Design the sliding carrier for the front idler of a robot's rubber track, which lies flat on the hull's steel side in mud and rain. It holds a pressed-in 25 mm axle, drawn tight from behind by an M10 countersunk screw; the 124 mm idler on it has its inner face 25 mm off the hull side and its middle 75 mm off, where the belt pulls with up to 3.2 kN. Two M10 button-head screws, driven into the hull 81 and 121 mm behind the axle when the belt is just snug, clamp the carrier, and an M10 jack screw 12 mm off the hull pushes it from the rear; it must move 16 mm forward to tighten and 30 mm back to fit the belt, and we need 40 a year.

The carrier is a flat bar with one deep seat and one long slot, so it is laser-cut from 20 mm S355 plate, then bored and milled. It measures 181 x 52 mm.

The axle's seat is 14 mm deep and leaves a 6 mm floor, countersunk from the back so that the screw's head lies flush against the hull. The slot is 11 mm wide, and its end centres lie 51 and 137 mm behind the axle: the two screw positions plus 30 mm of slack one way and 16 mm of take-up the other.

The screw heads are 5.5 mm high. On a plain 20 mm bar they would stand 25.5 mm off the hull and foul the idler when it is slid right back over the front one. A 19 mm wide step, 3 mm deep along the slot, brings them down to 22.5 mm. The rear end stays solid and square for the jack screw.

CAD program (build123d, mm):

```python
"""Tension slide."""

import math
from functools import cache
from build123d import *

UP = (0, 0, 1)
DOWN = (0, 0, -1)
CLEAR = {3: 3.4, 4: 4.5, 5: 5.5, 6: 6.6, 8: 9, 10: 11}  # ISO 273 clearance holes
LEAD = 0.5


def grid(us, vs):
    return [(u, v) for u in us for v in vs]


def heading(a, b):
    return math.degrees(math.atan2(b[1] - a[1], b[0] - a[0]))


IDLER = (-476, 236, 62)
BOSS_H = 20
STUB_D = 25
SLIDE_L = 155
SLIDE_BOLT_Y = (-395, -355)
TAKE_UP = 16
SLACK_OFF = 30
SLIDE_SINK, SLIDE_SINK_W, SLIDE_FLOOR = 3, 19, 6


def outline(points, plane=Plane.XY):
    """A face through points (u, v), or (u, v, corner radius)."""
    area = sum(a[0] * b[1] - a[1] * b[0] for a, b in zip(points, points[1:] + points[:1]))
    with BuildSketch(plane) as sketch:
        Polygon(*[p[:2] for p in (points if area > 0 else points[::-1])], align=None)
        for u, v, radius in (p for p in points if len(p) > 2):
            fillet(sketch.vertices().sort_by_distance((u, v, 0))[0], radius)
    return sketch.sketch


def slot(a, b, width, plane=Plane.XY):
    with BuildSketch(plane) as sketch:
        with Locations(((a[0] + b[0]) / 2, (a[1] + b[1]) / 2)):
            SlotCenterToCenter(math.dist(a, b), width, rotation=heading(a, b))
    return sketch.sketch


def facing(point, out):
    """A place at the point whose +Z looks along out."""
    return Plane(point, z_dir=out).location


def drill(d, depth, points, out=UP):
    """Holes from a face that looks along out."""
    with Locations(*[facing(p, out) for p in points]):
        Cylinder(d / 2, depth, align=(Align.CENTER, Align.CENTER, Align.MAX), mode=Mode.SUBTRACT)


def countersink(m, depth, points, out=UP, tapped=False):
    """Holes for ISO 10642 heads: clearance holes, or tapped ones."""
    drill(m if tapped else CLEAR[m], depth, points, out)
    with Locations(*[facing(p, out) for p in points]):
        Cone(m / 2, 1.12 * m, 0.62 * m, align=(Align.CENTER, Align.CENTER, Align.MAX), mode=Mode.SUBTRACT)


def seat(d, depth, points, out=UP):
    """A bore that fits, with its lead-in."""
    drill(d, depth, points, out)
    with Locations(*[facing(p, out) for p in points]):
        Cone(d / 2 - 1, d / 2 + LEAD, 1 + LEAD, align=(Align.CENTER, Align.CENTER, Align.MAX), mode=Mode.SUBTRACT)


SLIDE_SLOT = grid((SLIDE_BOLT_Y[0] - IDLER[0] - SLACK_OFF, SLIDE_BOLT_Y[1] - IDLER[0] + TAKE_UP), [0])


@cache
def make_tension_slide():
    """Carries the idler; a jack screw sets it and two screws clamp it"""
    with BuildPart() as p:
        extrude(outline([(-26, -26, 20), (SLIDE_L, -26, 5), (SLIDE_L, 26, 5), (-26, 26, 20)]), BOSS_H)
        seat(STUB_D, BOSS_H - SLIDE_FLOOR, [(0, 0, BOSS_H)])
        countersink(10, SLIDE_FLOOR, [(0, 0, 0)], DOWN)
        extrude(slot(*SLIDE_SLOT, CLEAR[10]), BOSS_H, mode=Mode.SUBTRACT)
        extrude(slot(*SLIDE_SLOT, SLIDE_SINK_W, Plane.XY.offset(BOSS_H)), -SLIDE_SINK, mode=Mode.SUBTRACT)
    return p.part


result = make_tension_slide()
```
